This cover closes the underside of a small beech base that holds a battery cell and a circuit board. It comes off when the cell is changed.

- It lies in a rebate 112.6 mm long, 80.6 mm wide and 3 mm deep, with corners of 24.3 mm radius.
- The base's grain runs along the length. Across it, the rebate can shrink by up to 1.4 mm in dry winter air.
- The base has four pilot holes for 2.5 mm wood screws. From the rebate's centre they sit 50.5 mm to each side along the length, and 16.2 mm one way and 15.8 mm the other across it.
- The base stands only 0.5 mm off the table, so nothing may project.
- It carries no load beyond its own weight and a knock from the cell.
- 1,200 a year.

The shrinking rebate decides this part. A thin solid board could cup, and a tight cover of any stable sheet would be squeezed as the base dries. I use 3 mm plywood, which stays flat and fills the depth of the rebate exactly.

The play is uneven on purpose. Across the grain the cover is 79 mm wide, which leaves 0.8 mm on each side, or 1.6 mm in all against 1.4 mm of shrinkage. Along the grain beech hardly moves, so 112 mm leaves a neat 0.3 mm at each end. The corners have a 24 mm radius to follow the rebate.

The sheet is routed to its outline. The four holes are 2.7 mm, with 90° countersinks 5 mm across on the outer face, so the heads lie flush above the table.

The part in build123d (millimetres):

```python
"""Cover. Its outer face lies at z = 0, and the rebate's centre at x = 0, y = -1.8."""

from build123d import *

BASE_W = 96
OVAL_W = 110
FLAT_Y = BASE_W - OVAL_W / 2
COVER_L = 112
COVER_W = 79
COVER_T = 3
COVER_R = 24
COVER_SIDE_PLAY = 0.8  # the base shrinks across its grain in dry air and the plywood does not
THIN_WALL = 2.5
COVER_Y = FLAT_Y - THIN_WALL - COVER_SIDE_PLAY - COVER_W / 2
COVER_SCREWS = [(s * 50.5, y) for s in (-1, 1) for y in (-18, 14)]
WOOD_SCREW_D = 2.5
WOOD_CLEAR_D = 2.7

with BuildPart() as cover:
    with BuildSketch():
        with Locations((0, COVER_Y)):
            RectangleRounded(COVER_L, COVER_W, COVER_R)
    extrude(amount=COVER_T)
    with Locations(*[Pos(x, y) * Rot(180, 0, 0) for x, y in COVER_SCREWS]):
        CounterSinkHole(WOOD_CLEAR_D / 2, WOOD_SCREW_D, counter_sink_angle=90)

result = cover.part
```
